We want a soft tyre for a toy car that pupils stretch onto its rim by hand, without glue. It runs on smooth floors and dry playgrounds.

The rim, measured outward from its inner edge, is 11 mm wide. Its seat is 26 mm across from 5 mm to 9.7 mm, and narrows by 1° a side towards the inner edge. A rib stands on the seat, centred at 7.3 mm: 0.5 mm high, 2 mm wide at its foot and 1 mm at its crest. At 9.7 mm the rim steps down to 22.4 mm, out to its face.

The axle is to stand 15 mm above the ground, and not lower, since a gear hangs close to the floor. Each tyre pushes with less than 0.1 N, and bears 23 N when someone leans on the car. Four per car makes 80,000 a year.

Without glue, the tyre has to hold by its own tension. Both bores are moulded 0.6 mm under the rim, at 25.4 and 21.8 mm. That is a stretch of 0.6 / 25.4 = 2.4% once the tyre is seated. On its way there it has to pass the rib, 27 mm across, with a bore that narrows to 25.2 mm near its inner edge: 1.8 / 25.2 = 7%, still easy by hand in TPE. A groove takes the rim's rib, and a lip 1.3 mm thick closes over the step on the outer side, so the tyre can't creep inward.

I mould the tread at 30 mm. On the rim it grows by about 0.5 mm, which raises the axle slightly and so errs on the safe side for the gear.

The wall is 2.3 mm thick before the tread is cut. Three grooves, 0.6 mm wide and 0.4 mm deep, run round it, and the mould parts in the middle one, where the line doesn't show. Thirty-six notches run 2.4 mm into each shoulder, and shallower ones cut the two middle ribs into blocks. They give the look of a road tyre; the drive force alone wouldn't call for them.

CAD program (build123d, mm):

```python
"""Tyre."""

from math import hypot, radians, tan
from build123d import *

WHEEL_D = 30
WHEEL_W = 11
BORE_LEAD = 0.3
DRAFT = 1
SEAT_D = 26
FACE_D = 22.4
LIP_T = 1.3  # the tyre's outer side wall
RIB_H, RIB_W, RIB_CREST = 0.5, 2, 1  # keeps the tyre on
SEAT_FROM = 5  # the seat is cylindrical from here outward
SPOKE_BACK = 7.3
TYRE_STRETCH = 0.6  # its bores are moulded so much under the rim's seats
SHOULDER_R = 1
GROOVES, GROOVE_PITCH, GROOVE_W, TREAD_DEEP = 3, 2, 0.6, 0.4
NOTCHES, NOTCH_W, NOTCH_L = 36, 0.6, 2.4


def corners(sketch, *points):
    """The sketch's vertices that lie at these points."""
    return [v for v in sketch.vertices() if any(hypot(v.X - x, v.Y - y) < 0.01 for x, y in points)]


def lean(height):
    """What the draft takes off over this height."""
    return height * tan(radians(DRAFT))


def rib_outline(seat):
    """The rib round the rim and its groove in the tyre, from the inner side outward."""
    return [(seat, SPOKE_BACK - RIB_W / 2), (seat + RIB_H, SPOKE_BACK - RIB_CREST / 2),
            (seat + RIB_H, SPOKE_BACK + RIB_CREST / 2), (seat, SPOKE_BACK + RIB_W / 2)]


# drawn as moulded: stretched on its rim, the tread is about 0.5 larger across
tread, seat, lip = WHEEL_D / 2, (SEAT_D - TYRE_STRETCH) / 2, (FACE_D - TYRE_STRETCH) / 2
shoulder = WHEEL_W - LIP_T
with BuildPart() as tyre:
    with BuildSketch(Plane.XZ) as section:
        Polygon(
            (seat + BORE_LEAD, 0), (tread, 0), (tread, WHEEL_W), (lip, WHEEL_W), (lip, shoulder), (seat, shoulder),
            *reversed(rib_outline(seat)), (seat, SEAT_FROM), (seat - lean(SEAT_FROM - BORE_LEAD), BORE_LEAD), align=None)
        fillet(corners(section, (tread, 0), (tread, WHEEL_W)), SHOULDER_R)
        with Locations((tread, WHEEL_W / 2)), GridLocations(0, GROOVE_PITCH, 1, GROOVES):
            SlotOverall(2 * TREAD_DEEP, GROOVE_W, mode=Mode.SUBTRACT)
    revolve(axis=Axis.Z)
    with BuildSketch(Plane.XY, Plane.XY.offset(WHEEL_W - NOTCH_L)):
        with PolarLocations(tread, NOTCHES):
            Rectangle(2 * TREAD_DEEP, NOTCH_W)
    extrude(amount=NOTCH_L, mode=Mode.SUBTRACT)
    # the two middle ribs are cut into blocks, half a pitch off the shoulders' notches
    with BuildSketch(Plane.XY.offset(WHEEL_W / 2)):
        with PolarLocations(tread, NOTCHES, 180 / NOTCHES):
            Rectangle(TREAD_DEEP, NOTCH_W)
    extrude(amount=GROOVE_PITCH, both=True, mode=Mode.SUBTRACT)

result = tyre.part
```
